Each rear wheel of a toy vehicle needs its own short axle. Measured outward from the vehicle's middle plane, it runs in greased plastic saddles of 2.2 mm bore at 11.5 to 12.8 mm and 29.5 to 31 mm. Between them a gear with a 2.2 mm bore idles on it from 13.0 to 24.8 mm, and a driving gear with a 1.95 mm bore is fixed from 25 to 28.6 mm. The wheel's hub starts at 31.2 mm and grips with a 1.97 mm bore from 38.1 to 45.6 mm. The drive gives up to 57 mN m. A hand may put 50 N on the tyre, centred at 42.25 mm, and the toy falls off tables. At the axle's height, the case of the weapon's motor fills the space inside 11.3 mm. Quantity: 400,000 a year.

The bores set a 2 mm shaft, and bending sets the steel. With 50 N acting 11.25 mm outside the outer saddle, the stress is 50 × 11.25 / 0.785 = 717 MPa. Soft steel would stay bent, so I use boron steel and harden it to about 34 HRC. That covers the hand, not a fall: a 190 g vehicle brings 1.4 J from a 0.75 m table, and the axle springs back from only about 0.02 J. A landing on one wheel may therefore bend it, so vehicles must be dropped that way before the axle's size is settled.

The axle is 34 mm long, from 11.6 to 45.6 mm. A collar 3.2 mm across and 0.7 mm thick does two jobs: the driving gear is pressed up to it, and its outer face, 0.2 mm from the saddle wall, keeps the axle from drifting out. The wheel's hub limits it the other way.

Cold heading upsets the collar from 2 mm wire. Turning would start from 3.2 mm bar and cut away about 60% of it, which makes no sense at this quantity. Knurls under the driving gear and the wheel carry the torque; the rest stays smooth for the idling gear and the saddles. Both ends have 0.3 mm chamfers to start the presses.

CAD program (OpenSCAD, mm):

```openscad
// Half axle, standing on its inner end.
//
// z = 0 here is y = 11.6; y runs outward from the vehicle's middle plane. The knurls are not drawn.

$fn = 96;

lead = 0.3;                        // chamfer at both ends
pin = 2.0;
axle_y = [11.6, 45.6];
axle_collar = [3.2, 28.6, 29.3];   // diameter, y to y: the driving gear is pressed up to it

module half_axle_section() {
    r = pin / 2;
    length = axle_y[1] - axle_y[0];
    collar_r = axle_collar[0] / 2;
    z0 = axle_collar[1] - axle_y[0];
    z1 = axle_collar[2] - axle_y[0];

    polygon([
        [0, 0], [r - lead, 0], [r, lead],
        [r, z0], [collar_r, z0], [collar_r, z1], [r, z1],
        [r, length - lead], [r - lead, length], [0, length]
    ]);
}

rotate_extrude()
    half_axle_section();
```
